- Job: first pinion of a toy's wheel drive, on the motor shaft. It drives a gear at 3.6:1.
- Datum: the motor's mounting face, distances outward.
- Shaft: 2 mm across, knurled, 9 mm long.
- Driven gear: nylon, 36 teeth, module 0.5, 20° pressure angle, profile shift -0.3, centre distance 11.5 mm. Its teeth lie from 3.1 to 5.6 mm.
- The pinion is already on the shaft when the gear case is lowered over it, through a 6.2 mm hole in a wall from 0 to 1.6 mm.
- A cover closes the space at 10.3 mm.
- Load: 0.7 mN m at 7,000 rpm, 1.2 mN m when the drive's clutch slips. Greased, never serviced.
- 120,000 a year.

A ratio of 3.6:1 against 36 teeth needs 10 teeth. That few would be undercut at 20°, so the profile is shifted by +0.3. This reduces the undercut and matches the gear's -0.3, which keeps the centre distance at 11.5 mm.

It is moulded in acetal, which runs well against nylon. The gate sits on an end face, clear of the teeth.

The width is 5 mm against the gear's 2.5 mm. The extra gives the press fit length and lets the pinion sit slightly in or out on the shaft. The bore is 1.94 mm, 0.06 under the shaft, with a lead-in at the motor's end. About 1 mm of material remains between bore and tooth root.

The tips are trimmed to 6.0 mm, leaving 0.1 mm a side in the case's hole. A 0.6 mm chamfer on the outer end helps the case find its way over. Tooth load is only 1.2 / 2.5 = 0.5 N.

CAD program (FreeCAD, mm):

```python
"""Pinion. The motor's pinion; its outer end is pointed, to find its way through the case.
That end is z = 0, 7.5 mm out from the motor's mounting face, and z runs toward the motor."""

import math
import FreeCAD as App
import Part
from FreeCAD import Vector

MODULE, SHIFT, BACKLASH, PRESSURE = 0.5, 0.3, 0.1, 20
PINION_TEETH = 10
PINION_W = 5
MOTOR_PINION_D = 6
PIN_D = 2
PRESS = 0.06


def gear_outline(teeth, shift):
    """Involute teeth. A pinion has a tooth straight up, a wheel a gap."""
    pitch, angle = MODULE * teeth / 2, math.radians(PRESSURE)
    base, root, tip = pitch * math.cos(angle), pitch + MODULE * (shift - 1.25), pitch + MODULE * (shift + (0.85 if shift > 0 else 1))
    thick = MODULE * (math.pi / 2 + 2 * shift * math.tan(angle)) - BACKLASH / 2

    def flank(r, tooth, side):
        roll = math.acos(min(base / r, 1))
        turn = math.pi / 2 + 2 * math.pi * (tooth + 0.5 * (shift < 0)) / teeth + side * (thick / (2 * pitch) + math.tan(angle) - angle - math.tan(roll) + roll)
        return Vector(r * math.cos(turn), r * math.sin(turn), 0)

    def round_arc(r, a, b):
        """An arc about the gear's centre."""
        middle = (a + b).normalize() * r
        return Part.Arc(a, middle, b).toShape()

    start = max(base, root + 0.1)
    edges = []
    for k in range(teeth):
        right = [flank(r, k, -1) for r in (start, (start + tip) / 2, tip)]
        left = [flank(r, k, 1) for r in (tip, (start + tip) / 2, start)]
        edges += [
            Part.LineSegment(flank(root, k, -1), right[0]).toShape(),
            Part.Arc(*right).toShape(),
            round_arc(tip, right[-1], left[0]),
            Part.Arc(*left).toShape(),
            Part.LineSegment(left[-1], flank(root, k, 1)).toShape(),
            round_arc(root, flank(root, k, 1), flank(root, k + 1, -1)),
        ]
    return Part.Face(Part.Wire(edges))


def bore(d, z0, z1, lead=0.25):
    """A hole with a lead-in at its upper end."""
    hole = Part.makeCylinder(d / 2, z1 - lead - z0 + 1, Vector(0, 0, z0 - 1))
    return hole.fuse(Part.makeCone(d / 2, d / 2 + lead, lead, Vector(0, 0, z1 - lead)))


r = MOTOR_PINION_D / 2
pinion = gear_outline(PINION_TEETH, SHIFT).extrude(Vector(0, 0, PINION_W))
pointed = Part.makeCone(r - 0.6, r, 0.6).fuse(Part.makeCylinder(r, PINION_W - 0.6, Vector(0, 0, 0.6)))
pinion = pinion.common(pointed)
pinion = pinion.cut(bore(PIN_D - PRESS, 0, PINION_W))

result = pinion
Part.show(result)
```
